Please design the toothed ring that turns an AT5 belt on an outdoor linear axis. The same ring serves the drive and the idler end.

The belt is 25 mm wide, up to 0.5 mm under, and must advance 125 mm a turn. It wraps half the ring and pulls with up to 1,050 N, which is 21 N m, in both directions. Speed goes up to 3,000 rpm.

Taking the ring's mid-plane and axis as datum: it sits on a steel hub whose seat is 24.05 mm across, partly knurled, and reaches 12.75 mm to each side. Side flanges close against both ends there. The ring must never turn on the hub. Expect rain and grit between belt and teeth. Quantity: 400 a year.

At a pitch of 5 mm, 125 mm a turn means 25 teeth. That many teeth are a stock profile, so the ring is sawn from toothed aluminium bar, faced and bored true to its teeth. No tooth has to be cut here. Hard anodising protects the flanks from grit. The bore is plugged in the bath and stays bare: a coat 0.05 mm thick grows outward by half of that, which would make the bore 0.05 mm smaller, double the press on the hub and keep the knurl from biting.

The outside diameter is 38.6 mm. Each gap is 1.2 mm deep and 2.7 mm wide at its floor, 0.2 mm more than the belt tooth's tip, so that the teeth enter freely. About twelve teeth share the pull: 1,050 / 12 = 88 N each.

The ring is 25.5 mm wide, flush with the hub's seat, and leaves the belt at least 0.5 mm between the flanges. The bore is 24 mm, 0.05 mm smaller than the seat, so the ring is pressed on and the knurl bites into the aluminium. Under the gaps 6.1 mm of wall remains to hold that press. A 0.4 mm lead-in at both ends lets it start from either side.

The part in CadQuery (millimetres):

```python
"""Pulley. The toothed ring, along Z."""

import math
import cadquery as cq

LEAD_IN = 0.4
TEETH = 25
TOOTH_H = 1.2
TOOTH_TIP = 2.5
TOOTH_FLANK = 25
PULLEY_R, GAP_PLAY = 19.3, 0.2
PULLEY_W = 25.5
HUB_D = 24


def tooth_gap(tip, flank, extra=0.5):
    """An AT5 gap that points inward along -X from the origin; it runs on by extra behind its base."""
    root = tip / 2 + (TOOTH_H + extra) * math.tan(math.radians(flank))
    return (
        cq.Workplane("XY")
        .polyline([(extra, -root), (extra, root), (-TOOTH_H, tip / 2), (-TOOTH_H, -tip / 2)])
        .close()
        .extrude(PULLEY_W / 2, both=True)
        .val()
    )


gap = tooth_gap(TOOTH_TIP + GAP_PLAY, TOOTH_FLANK)

pulley = (
    cq.Workplane("XY")
    .circle(PULLEY_R)
    .circle(HUB_D / 2)
    .extrude(PULLEY_W / 2, both=True)
    # A fitting hole with a lead-in
    .edges(cq.selectors.RadiusNthSelector(0))
    .chamfer(LEAD_IN)
    .polarArray(PULLEY_R, 90, 360, TEETH)
    .cutEach(lambda loc: gap.moved(loc))
)

result = pulley
```
